Design the lid that closes the two largest joints of an indoor robot arm. It keeps dust and splashes (IP54) off a circuit board, and comes off for service.

Datum: the joint's axis, and a point on it from which heights are measured.
- The housing is a barrel 151 mm across. Its open end is cut on a slant of 15°, crossing the axis at a height of 59 mm, highest at 0°.
- A foam gasket 1.5 mm thick and 3 mm wide lies on that rim; it should be squeezed by 0.5 mm.
- Six standoffs with M3 threads end at a height of 71.6 mm, on a radius of 65 mm, at 30° and every 60°.
- The board has a radius of 70.5 mm at a height of 40 to 41.6; its cables reach about 57.
- People may knock against it; it carries no other load.
- 60 a year.

A deep cap with a slanted rim would need an awkward mould, and 60 a year don't justify one. I print it in ASA, which is tough, on its crown, so that the visible top comes out flat. The screws' wells take some support, and so do the rounded edge, which leans out flatter than 45° over its first 3.8 mm, and the bead, a ledge up to 3.7 mm wide on the high side.

The wall is 2.4 mm. The outside tapers slightly to a crown at 89 mm with a 13 mm edge radius. That leaves about 9 mm of lid above the rim's highest point, and ample room over the cables.

Six bosses reach down to the standoffs, which set the height: the lid's rim then stops 1 mm above the housing's, and the 1.5 mm foam is squeezed by 0.5 whatever the screws are tightened to. Each boss is 9.6 mm across. A 6.5 mm well takes the screw's head down to 3 mm above the standoff, so short M3 screws do and no tall plastic post is clamped.

With open wells the lid would miss IP54 at these screws: their six 3.4 mm holes lie inside the gasket, and a splash that stands in a well can creep under the head and down to the board. So each well gets a silicone plug, 7 mm across and 8 mm long, cut from cord, pushed in over the screw's head and picked out for service. It is 0.5 mm wider than the well, so it seals against the wall, and it ends below the crown.

A bead 3.5 mm high runs round the rim and stands at least 1 mm proud. It stiffens the edge and widens it over the gasket.

CAD program (FreeCAD, mm):

```python
"""Large lid."""

import math
import FreeCAD as App
import Part
from FreeCAD import Vector

LID_WALL = 2.4
GASKET_T = 1.5
SQUEEZE = 0.5
PLATE_T = 6
BOARD_T = 1.6
BOARD_RISE = 20

# The origin is the point on the joint's axis from which heights are measured; z points to the lid, x to 0°, where the housing's rim is highest.
d, drop, top, seam, slant, lid_edge = 151, 82, 89, 59, 15, 13
posts, first_post, post_r, lid_post = 6, 30, 65, 30
brim, ring_w, spline_w, bulkhead = 4, 24, 14, 8
stack, coil = 25, 6.5

r = d / 2
face = 1 - drop  # the gear's output face
seat = face + spline_w + ring_w + brim  # where the gear sits in the housing
floor = seat + bulkhead
stack_z = floor + 1.5 + coil
deck = stack_z + stack + coil + 5.5  # carries the bearing plate
plate = deck + PLATE_T
board = plate + BOARD_RISE
boss = board + BOARD_T + lid_post
post_angles = [first_post + 360 * k / posts for k in range(posts)]

SCREW_HOLE = 3.4
SCREW_HEAD = 5.5


def polar(r, angle, *rest):
    return Vector(r * math.cos(math.radians(angle)), r * math.sin(math.radians(angle)), *rest)


def seam_plane(lift=0):
    """The slanted face between a housing and its lid."""
    turn = App.Rotation(Vector(0, 1, 0), -slant)
    return App.Placement(Vector(0, 0, seam) + turn.multVec(Vector(0, 0, lift)), turn)


def below_seam(lift=0):
    """All the space under the slanted face."""
    block = Part.makeBox(400, 400, 300, Vector(-200, -200, -300))
    block.Placement = seam_plane(lift).multiply(block.Placement)
    return block


def lid_solid(inset):
    """The lid's full round form, drawn in by inset."""
    height = top - inset
    cone = Part.makeCone(r + 0.3 - inset, r - 1 - inset, height)
    rim = [e for e in cone.Edges if e.CenterOfMass.z > height - 0.01]
    return cone.makeFillet(lid_edge - inset, rim)


# the bead along its rim
bead = Part.makeCylinder(r + 0.8, top).common(below_seam(GASKET_T - SQUEEZE + 3.5))
lid = bead.fuse(lid_solid(0))
lid = lid.cut(lid_solid(LID_WALL))
lid = lid.cut(below_seam(GASKET_T - SQUEEZE)).removeSplitter()

# the screws' bosses
places = [polar(post_r, a, boss) for a in post_angles]
form = lid_solid(1)
lid = lid.multiFuse([Part.makeCylinder(4.8, top - boss, p).common(form) for p in places]).removeSplitter()

# a silicone plug 7 x 8 closes each well over the screw's head
for p in places:
    hole = Part.makeCylinder(SCREW_HOLE / 2, 5, p - Vector(0, 0, 0.6))
    well = Part.makeCylinder((SCREW_HEAD + 1) / 2, top - boss - 3 + 0.6, p + Vector(0, 0, 3))
    lid = lid.cut(hole.fuse(well))

result = lid
Part.show(result)
```
